Grit for a blast gun is sucked out of a hopper through this pipe. It slides in a sleeve of 18 mm bore and 1 mm wall, 270 mm long, that lies on the sloping hopper wall, and its mouth usually stands about 8 mm out of the sleeve's lower end. The user moves it a few millimetres either way to change the mix. A screw presses it against the side of the sleeve next to the wall. At least 80 mm² must stay free between pipe and sleeve for air. Above the sleeve an abrasive hose, 13 mm in bore and 19 outside, is pushed on for 20 mm and held by a band clip about 20 mm across. The hose and clip must not touch the wall. 3,000 a year.

The hose and the air gap settle the diameter. A 14 mm tube stretches the 13 mm hose by 1 mm, so it grips, and leaves 100 mm² in the 18 mm sleeve. With a 1 mm wall the bore is 12 mm.

Pressed to the wall side of the sleeve, the pipe's axis is only 8 mm from the hopper, but the clip needs 10. A straight pipe would foul. So the top bends away by 15 degrees on a 56 mm radius, four diameters, and runs on straight for 40 mm. Where the hose begins, the axis is 15 mm off the wall, and hose and clip clear it by at least 5.

The lower part is straight for 290 mm: 8 out of the sleeve, 270 in it and 12 above, which is how far the pipe can be pushed down before the bend meets the sleeve.

It is steel tube, cut, bent once and zinc plated.

The model, in FreeCAD:

```python
"""Pickup pipe."""

import math

import FreeCAD as App
import Part
from FreeCAD import Vector

PIPE_D = 14
PIPE_L = 290
PIPE_WALL = 1
PIPE_BEND, PIPE_R, PIPE_TAIL = 15, 56, 40  # its top is bent off the wall, to make room for the hose

outer = Part.Face(Part.Wire(Part.makeCircle(PIPE_D / 2)))
inner = Part.Face(Part.Wire(Part.makeCircle(PIPE_D / 2 - PIPE_WALL)))
ring = outer.cut(inner).Faces[0]

straight = ring.extrude(Vector(0, 0, PIPE_L))

bend_centre = Vector(0, -PIPE_R, PIPE_L)
bend_start = ring.translated(Vector(0, 0, PIPE_L))
bend = bend_start.revolve(bend_centre, Vector(1, 0, 0), PIPE_BEND)

angle = math.radians(PIPE_BEND)
bend_end = bend_start.rotated(bend_centre, Vector(1, 0, 0), PIPE_BEND)
tail = bend_end.extrude(Vector(0, -math.sin(angle), math.cos(angle)) * PIPE_TAIL)

result = straight.multiFuse([bend, tail]).removeSplitter()
Part.show(result)
```
